An indoor delivery robot of up to 109 kg, moving at 1.2 m/s, needs a soft front edge that reports a touch over most of its width and meets a flat wall before the doors above, whose front is 272 mm ahead of the robot's centre. It is bonded to a conical skirt: radius 249 mm at 30 mm above the floor, leaning in 5 degrees as it rises, about an axis 18 mm ahead of the centre. The skirt is free from 30 to 110 mm high and 190 mm to either side, but for a rim, 1 mm proud and 4 to 6 mm wide seen from the front, that runs just outside the part's top and ends. A membrane switch strip, 278 wide measured straight across (295 along the curve), 13 high and 1.4 mm thick, is bonded to the skirt at 50 mm height and must be pressed by the part. 1,000 are needed a year.

The part has to give under a light touch and pass that touch to a thin strip, so it is a hollow rubber band. EPDM is pressed in a shut mould whose core forms the back and both chambers.

The band is 10 mm thick in the middle. Its foremost edge then lies 18 + 249 + 10 = 277 mm ahead of centre, 5 mm before the doors. Toward the ends it thins to about 3.5 mm.

Two chambers, one above the other, leave a 3 mm front wall that can bend. Between them stands a rib along the switch's middle line, 2.7 mm thick near its ends and 3.6 mm in the middle. Its tip ends 0.3 mm short of the strip, so the switch is free at rest and closes after a small movement. The chambers run 141 mm to either side, a little past the strip's ends. The solid border round them is the bonding face. All walls have 0.6 degrees of draft to the front.

CAD program (CadQuery, mm):

```python
"""Bumper. It stands ahead of the doors, and meets a wall first."""

import math
import cadquery as cq

WALL = 3
OVAL_SHIFT = 18
SKIRT_R = 249
SKIRT_Z = 30
SKIRT_LEAN = 5
BUMPER_X = 166
BUMPER_TOP = 68
BUMPER_ROUND = 22
BUMPER_T = 10
BUMPER_CROWN = 24
SWITCH_X, SWITCH_Z, SWITCH_H, SWITCH_T = 139, 50, 13, 1.4


def tan(angle):
    return math.tan(math.radians(angle))


def prism(y, z0, z1, width, r_bottom, r_top, depth, draft):
    """A rounded block from z0 to z1 that runs to the front from the plane at y."""
    sketch = (
        cq.Sketch()
        .rect(width, z1 - z0)
        .vertices("<Y").fillet(r_bottom).reset()
        .vertices(">Y").fillet(r_top).reset()
    )
    return (
        cq.Workplane("XZ", origin=(0, y, (z0 + z1) / 2))
        .placeSketch(sketch)
        .extrude(depth, taper=draft)
    )


def skirt_r(z):
    return SKIRT_R - (z - SKIRT_Z) * tan(SKIRT_LEAN)


def bumper_band(inner, outer, bottom=20, top=80, crown=0):
    """A band on the skirt's front, between two distances from its outer face; a crown thins it toward the ends."""
    profile = [(-OVAL_SHIFT - skirt_r(z) - d, z) for z, d in ((bottom, inner), (bottom, outer), (top, outer), (top, inner))]
    return (
        cq.Workplane("YZ")
        .polyline(profile).close()
        .revolve(60, (-OVAL_SHIFT - crown, 0), (-OVAL_SHIFT - crown, 1))
        .mirror("YZ", union=True)
    )


def bumper_hollows():
    """Two chambers let its face give; the rib between them presses the switch."""
    chamber = lambda z0, z1: prism(-210, z0, z1, 2 * SWITCH_X + 5, 2, 2, 70, 0.6)
    chambers = [
        chamber(z0, z1).intersect(bumper_band(-30, BUMPER_T - WALL, crown=BUMPER_CROWN))
        for z0, z1 in ((SKIRT_Z + 4, SWITCH_Z - 1.2), (SWITCH_Z + 1.2, BUMPER_TOP - 4))
    ]
    return [*chambers, chamber(SWITCH_Z - SWITCH_H, SWITCH_Z + SWITCH_H).intersect(bumper_band(-30, SWITCH_T + 0.3))]


result = (
    bumper_band(-30, BUMPER_T, crown=BUMPER_CROWN)
    .intersect(prism(-190, SKIRT_Z, BUMPER_TOP + 0.5, 2 * BUMPER_X, 3, BUMPER_ROUND, 100, 0.6))
    .cut(bumper_band(-40, 0.1))
)
for hollow in bumper_hollows():
    result = result.cut(hollow)
```
